- Joins a fuse clip to a switch contact in one pole of a 30 A switch.
- Datum: the clip's fixing axis. The contact's axis is 23 mm away, on the link's centre line.
- Clip and contact each have a flat foot under the link. A brass rivet bush, with a 5.5 mm shank and a 7.1 mm body, clamps each foot to it.
- It lies 1.5 mm deep in a recess in an insulating block, and must not turn there when a screw is tightened into the bush. The recess runs from 7.7 mm behind the clip's axis to 8.7 mm beyond the contact's. It is 12.4 mm wide for only 6.6 mm between the feet; round them it is wider, and 0.8 mm deeper. Under each foot the bush's 7.1 mm rim lies in a 7.4 mm pit.
- The clip's bush is also the fuse's depth stop. Its body is 3.2 mm high and stands on the link; its top must be 4.2 mm above the block, 0.3 mm short of the seated fuse.
- Three per unit, 9,000 a year; dry air up to 40 °C.

This is a plain conductor, so it is a flat copper bar, pierced and blanked in a progressive die. Tin plating keeps the riveted joints sound.

The recess sets the outline at 38 x 12 mm, with 0.2 mm of play on each side and at the clip's end, and 1.2 mm at the contact's. The bushes' rims stop it from turning: with 0.3 mm of play in pits 23 mm apart, it can turn by less than 1°. The fuse's stop sets the thickness: 4.2 + 1.5 - 3.2 = 2.5 mm. At 2.5 mm the full section is 30 mm², and 16 mm² remains beside a 5.6 mm hole. Thirty amps there is 1.9 A/mm², so the link adds almost no heat: about 13 µΩ between the holes, or 0.01 W.

That thickness stands 1 mm proud of the recess. A link more than 0.3 mm thicker would keep the fuse from seating in its clip. Both ends are alike, so the link cannot be fitted the wrong way round.

The part in FreeCAD (millimetres):

```python
"""Link."""

import FreeCAD as App
import Part
from FreeCAD import Vector

BAR_W = 12
BAR_T = 2.5
BAR_END = 7.5
BUSH_HOLE = 5.6
FUSE_X = 152.5
FUSE_SPAN = 38
LINE_CLIP_X = FUSE_X + FUSE_SPAN / 2
JAW_X = 194.5


def bar(start, end, holes):
    """A flat conductor along x. holes: (x, diameter)."""
    flat = Part.makeBox(end - start, BAR_W, BAR_T, Vector(start, -BAR_W / 2, 0))
    corners = [e for e in flat.Edges if e.BoundBox.ZLength > BAR_T / 2]
    flat = flat.makeFillet(1.5, corners)
    for x, d in holes:
        flat = flat.cut(Part.makeCylinder(d / 2, BAR_T + 2, Vector(x, 0, -1)))
    return flat


span = JAW_X - LINE_CLIP_X

result = bar(-BAR_END, span + BAR_END, [(0, BUSH_HOLE), (span, BUSH_HOLE)])
Part.show(result)
```
